The front wheel of a rubber track turns on two 6206 bearings on a fixed 30 mm axle. When the mower stands across a steep slope, the track pushes the wheel sideways. This part keeps the outer bearing's inner ring in place.

Measured from the wheel's middle:
- the inner ring's outer face is at 44 mm, and its outside diameter is about 40 mm
- the face of the yoke that holds the axle is at 69 mm
- the axle's seat ends at 45 mm, and the axle is 29.8 mm thick beyond it.

The push can reach 9.8 kN. The part must not touch the bearing's seal, and must slide off by hand when the bearing is changed. Mud and water get in. Quantity: 200 a year.

The gap between ring and yoke is 69 − 44 = 25 mm, and that is the length. A plain tube fills it and passes the push straight to the yoke.

The bore is 30.1 mm, so it slides over the bearing's seat by hand. The outside is 36 mm, which keeps it 2 mm inside the edge of the inner ring and so off the seal.

The ends have 0.8 mm chamfers inside, for easy fitting, and 0.1 mm chamfers outside. They leave a ring 2.05 mm wide, or 217 mm², to carry the push at the yoke: 9.8 kN gives 45 MPa. C45 stands that easily.

At the bearing less is left. The inner ring's own corner is rounded by 1 to 1.5 mm, so its flat face may start only at 33 mm diameter, and the sleeve's end face stops at 35.8 mm. That is 1.4 mm wide, or 151 mm², and gives 65 MPa. C45 stands that too. The shoulder's height is why the outside chamfers are so small: bearing tables ask for at least 35.6 mm for a 6206. Chamfers of 0.8 mm would end the face at 34.4 mm, which misses that by 1.2 mm, and would leave only 74 mm² on the ring, at 132 MPa. The outside chamfers may be 0.2 mm at most.

It is turned and bored in one clamping, which keeps the end square to the bore; a skewed end would load one side of the ring. Zinc plating is enough against rust, as nothing rubs on it.

The model, in FreeCAD:

```python
"""Outer idler sleeve, along z. z = 0 is the inner ring's outer face, 44 mm from the wheel's middle, and +z points to the yoke."""

import FreeCAD as App
import Part
from FreeCAD import Vector

CHAMFER = 0.8  # lead-in of the bore
OUTER_CHAMFER = 0.1  # 0.2 at most: the end face must reach 35.6 mm to back the inner ring
WIDTH_MIN = 1330
TRACK_W = 230
TRACK_X = (WIDTH_MIN - TRACK_W) / 2
INNER_X = 418
INNER_T = 12
OUTER_X = 640
FRAME_X = INNER_X + INNER_T
IDLER_BEARING = (30, 62, 16)
IDLER_FACE = 44
YOKE_T = 20
YOKE_SPAN = (FRAME_X + 1, OUTER_X - 1)


def sleeve(bearing, length):
    """Holds an inner ring against the axle's collar, and so takes the side thrust on a slope"""
    outer_r = (bearing[0] + 6) / 2
    bore_r = (bearing[0] + 0.1) / 2

    body = Part.makeCylinder(outer_r, length)
    rims = [e for e in body.Edges if isinstance(e.Curve, Part.Circle)]
    body = body.makeChamfer(OUTER_CHAMFER, rims)

    bore = Part.makeCylinder(bore_r, length)
    lead_in = Part.makeCone(bore_r + CHAMFER, bore_r, CHAMFER)
    lead_out = Part.makeCone(bore_r, bore_r + CHAMFER, CHAMFER, Vector(0, 0, length - CHAMFER))
    return body.cut(bore).cut(lead_in).cut(lead_out).removeSplitter()


IDLER_AXLE = (YOKE_SPAN[0] + YOKE_T - TRACK_X, YOKE_SPAN[1] - YOKE_T - TRACK_X)

result = sleeve(IDLER_BEARING, IDLER_AXLE[1] - IDLER_FACE)
Part.show(result)
```
